Subject: seal between a robot's valve box and its lid, IP54, opened now and then for service.

In the box's frame the two cast rims span x −174 to 95 and y −122 to −24, with 6 mm corners. The long walls are 4 mm thick at the narrowest, the end walls 7 mm. In each corner a screw post fills the first 16 mm both ways; its free corner is rounded to 6 mm, and it meets the walls in sharp corners. M4 screws pass through the posts at x −164 and 85, y −112 and −34.

Both rims are milled flat. Nothing but the seal limits how far the lid comes down; we set the gap at 0.8 mm. Nothing may hang into the box, where wires lie close to the wall. One for each robot, 1,500 a year.

Flat faces allow a flat gasket, die-cut in one piece from rubber sheet. A cord would need a groove, and a 4 mm wall has no room for one.

The sheet is 1 mm thick. At the 0.8 mm gap it is squeezed by a fifth, enough to fill the milling marks. The weak point is the long side, where the screws are 249 mm apart and the lid's stiffness alone presses the rubber, so the seal there must be proved by a splash test.

The outside matches the rims. The opening follows the walls and steps around the corner posts, so no straight edge hangs into the box. Nor do its corners, which are the metal's own: square where post and wall meet, and rounded to 6 mm at the posts' free corners. A 2 mm rounding would leave up to 0.8 mm of rubber past the metal at the first, and a 5 mm one 0.4 mm at the second. Each 4.5 mm screw hole keeps at least 3.75 mm of rubber on its inner side. Once in, the screws also keep the gasket from shifting.

The model, in CadQuery:

```python
"""Lid gasket."""

import cadquery as cq

GASKET = 1
CLEAR = {3: 3.4, 4: 4.5, 5: 5.5, 6: 6.6, 8: 9, 10: 11, 12: 13.5, 16: 18}

BOX_X = (-174, 95)
BOX_Y = (-122, -24)
BOX_END_WALL = 7
BOX_LENGTH = BOX_X[1] - BOX_X[0]
BOX_WIDTH = BOX_Y[1] - BOX_Y[0]
BOX_CENTRE = (sum(BOX_X) / 2, sum(BOX_Y) / 2, 0)

# Its corners are the metal's: square where post and wall meet, 6 mm at the posts' free corners
post_corners = cq.selectors.BoxSelector(
    (BOX_X[0] + 15, BOX_Y[0] + 10, 0), (BOX_X[1] - 15, BOX_Y[1] - 10, GASKET)
)
lid_opening = (
    cq.Workplane("XY", origin=BOX_CENTRE)
    .box(BOX_LENGTH - 2 * BOX_END_WALL, 2 * 33, GASKET, centered=(True, True, False))
    .union(
        cq.Workplane("XY", origin=BOX_CENTRE)
        .box(BOX_LENGTH - 2 * 16, 2 * 45, GASKET, centered=(True, True, False))
    )
    .edges("|Z")
    .edges(post_corners)
    .fillet(6)
)

# Soft sheet with a window and round holes
result = (
    cq.Workplane("XY", origin=BOX_CENTRE)
    .box(BOX_LENGTH, BOX_WIDTH, GASKET, centered=(True, True, False))
    .edges("|Z")
    .fillet(6)
    .cut(lid_opening)
    .faces(">Z")
    .workplane(origin=BOX_CENTRE)
    .rarray(BOX_LENGTH - 2 * 10, BOX_WIDTH - 2 * 10, 2, 2)
    .hole(CLEAR[4])
)
```
